Inside a robot's camera head, two cameras and a network switch, 0.72 kg together, go in as one unit on this carrier.

Datum: middle of the head's underside; x right, y ahead, z up, in mm.
- It stands on four posts, 8 high, at (±57, −32) and (±57, 40). M4 screws come up through them from outside.
- The windows are centred at z = 50, and the cameras' axes are 39 above their feet.
- M3 threads in the cameras' feet: (±36, 24) and (±36, 64); in the switch: (36, −58) and (58, −58).
- The floor lies at z = 3. On it, a gland nut 35 across corners at (2, −22) reaches z = 8, its thread z = 10. A microphone nut 20 across at (−46, 4) has a thread up to z = 11.
- Lid posts begin at x = ±71; the end walls are at y = ±87.
- 60 a year.

Window height, camera height and posts leave exactly 3 mm for the carrier: 50 − 39 − 8. A flat plate of 3 mm 5052 fills that and weighs 0.14 kg, which matters at the end of an arm. It is laser cut and drilled for the clinch nuts.

It measures 132 × 146 mm and stays 5 mm clear of the lid posts. Four 5.4 mm holes take M4 clinch nuts. Their bodies sit on top, so the screws from below pull them into the sheet.

Cameras and switch are screwed from underneath through 3.4 mm holes, where the posts leave 5 mm for the flat screw heads. All of that is done on the bench. Openings of 38 and 22 mm clear the gland's and the microphone's nuts, and let their wires come up.

The model, in build123d:

```python
"""Camera carrier."""

from functools import cache
from typing import NamedTuple
from build123d import *

WINDOW_X = 36
CARRIER_Z = 8
HEAD_BOLTS = [(x, y) for x in (-57, 57) for y in (-32, 40)]
HEAD_GLAND, MICROPHONE_AT = (2, -22), (-46, 4)
PITCH = {2: 0.4, 2.5: 0.45, 3: 0.5, 4: 0.7, 5: 0.8, 6: 1, 8: 1.25, 12: 1.75}
CLEAR = {2: 2.4, 2.5: 2.9, 3: 3.4, 4: 4.5, 5: 5.5, 6: 6.6, 8: 9}
CLINCH = {4: (5.4, 7.9), 5: (6.4, 8.7)}  # shank and body
HERE = Location()
FLIP = Rot(180, 0, 0)


def on_top(z, points):
    return [Pos(x, y, z) for x, y in points]


def lifted(places, by, turn=HERE):
    return [place * Pos(0, 0, by) * turn for place in places]


class Holes(NamedTuple):
    """Like holes; each starts at its place and runs down that place's z."""

    places: list
    d: float
    depth: float
    kind: str = "drill"  # or tap, ream
    blind: bool = False
    sink: float = 0

    @property
    def drill_d(self):
        return round({"drill": self.d, "ream": self.d - 0.1, "tap": self.d - PITCH.get(self.d, 0) + 0.001}[self.kind], 2 if self.d < 3 else 1)

    @property
    def drill_depth(self):
        return self.depth + self.blind * {"drill": 0, "ream": 1, "tap": 3 * PITCH.get(self.d, 0)}[self.kind]


def outline(points, plane=Plane.XY, r=0, inset=0):
    with BuildSketch(plane) as sketch:
        with BuildLine():
            clockwise = sum((b[0] - a[0]) * (b[1] + a[1]) for a, b in zip(points, [*points[1:], points[0]])) > 0
            Polyline(*(points[::-1] if clockwise else points), close=True)
        make_face()
        if inset:
            offset(amount=-inset, kind=Kind.INTERSECTION)
        if r > inset:
            fillet(sketch.vertices(), r - inset)
    return sketch.sketch


def rectangle(x0, x1, y0, y1):
    return [(x0, y0), (x1, y0), (x1, y1), (x0, y1)]


def prism(points, plane, start, end, r=0, inset=0, mode=Mode.ADD):
    extrude(outline(points, plane.offset(start), r, inset), end - start, dir=plane.z_dir, mode=mode)


def block(x0, x1, y0, y1, z0, z1, r=0, mode=Mode.ADD):
    prism(rectangle(x0, x1, y0, y1), Plane.XY, z0, z1, r, mode=mode)


def rod(d, z0, z1, places=(HERE,), mode=Mode.ADD):
    with Locations(*lifted(places, (z0 + z1) / 2)):
        Cylinder(d / 2, abs(z1 - z0), mode=mode)


def pierce(d, z0, z1, places=(HERE,)):
    rod(d, z0, z1, places, Mode.SUBTRACT)


def drill(*rows):
    for row in rows:
        pierce(row.d, 1, -row.depth - (not row.blind), row.places)
        if row.drill_depth > row.depth:
            pierce(row.drill_d, 0, -row.drill_depth, row.places)
            with Locations(*lifted(row.places, -row.drill_depth - 0.15 * row.drill_d)):
                Cone(0, row.drill_d / 2, 0.3 * row.drill_d, mode=Mode.SUBTRACT)
        if row.sink:
            with Locations(*lifted(row.places, 0.3)):
                Cone(row.d / 2 - 0.1, row.sink / 2 + 0.3, (row.sink - row.d) / 2 + 0.4, align=(Align.CENTER, Align.CENTER, Align.MAX), mode=Mode.SUBTRACT)


CAMERA_Z, CAMERA_SCREWS = CARRIER_Z + 3, [(0, 0), (0, 40)]
SWITCH_AT, SWITCH_SCREWS = (44, -58), [(-8, 0), (14, 0)]
ZOOM_AT, THERMAL_AT = (WINDOW_X, 24), (-WINDOW_X, 24)
CARRIER_SCREWS = [Pos(x + u, y + v, CARRIER_Z) * FLIP for (x, y), holes in ((ZOOM_AT, CAMERA_SCREWS), (THERMAL_AT, CAMERA_SCREWS), (SWITCH_AT, SWITCH_SCREWS)) for u, v in holes]
CARRIER_HOLES = [Holes(on_top(CAMERA_Z, HEAD_BOLTS), CLINCH[4][0], 3)]


@cache
def make_camera_carrier():
    with BuildPart() as part:
        block(-66, 66, -74, 72, CARRIER_Z, CAMERA_Z, 5)
        drill(Holes(CARRIER_SCREWS, CLEAR[3], 3), Holes(on_top(CAMERA_Z, [HEAD_GLAND]), 38, 3), Holes(on_top(CAMERA_Z, [MICROPHONE_AT]), 22, 3), *CARRIER_HOLES)
    return part.part


result = make_camera_carrier()
```
